- Opens and shuts a 22 mm passage by a quarter turn; 20,000 needed a year.
- Datum: ball centre, with the stem above.
- Two PTFE seats, one each side along the pipe: conical lips, at 42° to a plane square to the pipe, from 22.2 to 27.8 mm diameter. The ball must touch each at 24.1 mm diameter.
- Chamber around it: 37 mm diameter.
- Stem blade: 6 mm thick, 17.2 mm wide, its foot 14.3 mm above the centre; the stem's collar starts at 18.5 mm. The blade lies across the pipe when open, along it when shut.
- When shut, the ball must slide along the pipe into the downstream seat under 3.4 kN.
- When open, the chamber must not trap pressure.
- Turning torque 10 N m.
- Water, oil and process liquids, 69 bar.

A sphere touching a 42° cone at 24.1 mm measures 24.1/sin 42° = 36 mm, which leaves 0.5 mm all round in the chamber. It is turned from 316, then ground and polished, because the soft lips seal on this surface.

The 22 mm bore matches the passage. Its edges are rounded by 0.5 mm so that they don't cut the seats as they sweep past.

The drive slot runs square to the bore, so it lies along the pipe when shut and lets the ball slide on the blade. At 6.3 mm it gives the blade 0.15 mm a side. Its floor is 14 mm from the centre: 0.3 mm under the blade's foot and just outside the lip's 13.9 mm radius, so the slot never crosses the sealing line.

A 3 mm hole from the slot's floor to the bore vents the chamber when the valve is open.

The part in CadQuery (millimetres):

```python
"""Ball. Bore along Z, slot toward -X and square to the bore, so that the shut ball floats into the downstream seat."""

import math

import cadquery as cq

BALL_D, BORE, BORE_EDGE, SLOT_W, SLOT_FLOOR, VENT_D = 36, 22, 0.5, 6.3, 14, 3

# Centre of the rounding between bore and sphere, and its point of tangency on the sphere
edge_x = BORE / 2 + BORE_EDGE
edge_z = math.sqrt((BALL_D / 2 - BORE_EDGE) ** 2 - edge_x**2)
scale = (BALL_D / 2) / (BALL_D / 2 - BORE_EDGE)
tangent_x, tangent_z = edge_x * scale, edge_z * scale

ball = (
    cq.Workplane("XZ")
    .moveTo(BORE / 2, -edge_z)
    .lineTo(BORE / 2, edge_z)
    .threePointArc((edge_x, edge_z + BORE_EDGE), (tangent_x, tangent_z))
    .threePointArc((BALL_D / 2, 0), (tangent_x, -tangent_z))
    .threePointArc((edge_x, -edge_z - BORE_EDGE), (BORE / 2, -edge_z))
    .close()
    .revolve(360, (0, 0), (0, 1))
)

slot = cq.Workplane("XY", origin=(-SLOT_FLOOR - BALL_D, 0, 0)).box(
    BALL_D, BALL_D, SLOT_W, centered=(False, True, True)
)
# The vent in the slot's floor joins the chamber of the open valve to the line
vent = cq.Workplane("YZ").circle(VENT_D / 2).extrude(-BALL_D)

result = ball.cut(slot).cut(vent)
```
